A floor robot rests its nose on this roller, which turns on a fixed 2 mm steel pin 8 mm above the floor, between fork cheeks 12 mm apart. It rolls at 0.2 m/s over hard floors, short carpet and 4 mm door strips, normally under 1 N and at worst under 12 N, and the fork above it also swivels, so it must twist easily on the spot. It runs unlubricated in dust for about 780 hours; the yearly need is 100,000.

At 0.2 m/s a 16 mm roller makes about 240 turns a minute, dry and in dust. PA6 stands that wear on a steel pin, and moulding makes the roller in one shot.

The hub is 11 mm long with a 2.2 mm bore. Even 12 N gives only 12/(2 x 11) = 0.55 MPa there, and the length leaves 0.5 mm to each cheek.

The tread is highest in the middle and falls by 0.7 mm in radius toward each edge. On a hard floor only the crown touches, so the roller twists with little scrubbing. The same slope is the draft, and the mould parts at the crown.

A solid roller would sink as it cools, so a 1.8 mm web joins the hub to a rim about 1.5 to 2.3 mm thick. The edges are rounded by 0.6 mm.

The part in build123d (millimetres):

```python
"""Castor roller, drawn with its axis upright on z; z = 0 is the middle of its width, not the floor."""

from build123d import *

ROLLER_D = 16
ROLLER_WIDTH = 11
ROLLER_PIN = (2, 16)


def outline(*corners):
    """A polygon; a third number rounds that corner."""
    points = [c[:2] for c in corners]
    if sum(a[0] * b[1] - a[1] * b[0] for a, b in zip(points, points[1:] + points[:1])) < 0:
        points.reverse()
    with BuildSketch() as sketch:
        Polygon(*points, align=None)
        for x, y, radius in (c for c in corners if len(c) > 2 and c[2] > 0.1):
            fillet(sketch.vertices().sort_by_distance((x, y, 0))[0], radius)
    return sketch.sketch


def turned(*corners, mode=Mode.ADD, plane=Plane.XY):
    """Revolves an outline of (radius, height) about the plane's normal."""
    with BuildPart() as tool:
        revolve(Plane.XZ * outline(*corners), Axis.Z)
    add(plane * tool.part, mode=mode)


r, half, bore = ROLLER_D / 2, ROLLER_WIDTH / 2, ROLLER_PIN[0] / 2 + 0.1
side = [(r - 0.7, half - 0.3, 0.6), (r - 2.2, half - 0.3), (r - 2.4, 0.9), (2.7, 0.9), (2.55, half), (bore, half)]
with BuildPart() as roller:
    turned((r, 0), *side, *[(p[0], -p[1], *p[2:]) for p in reversed(side)])

result = roller.part
```
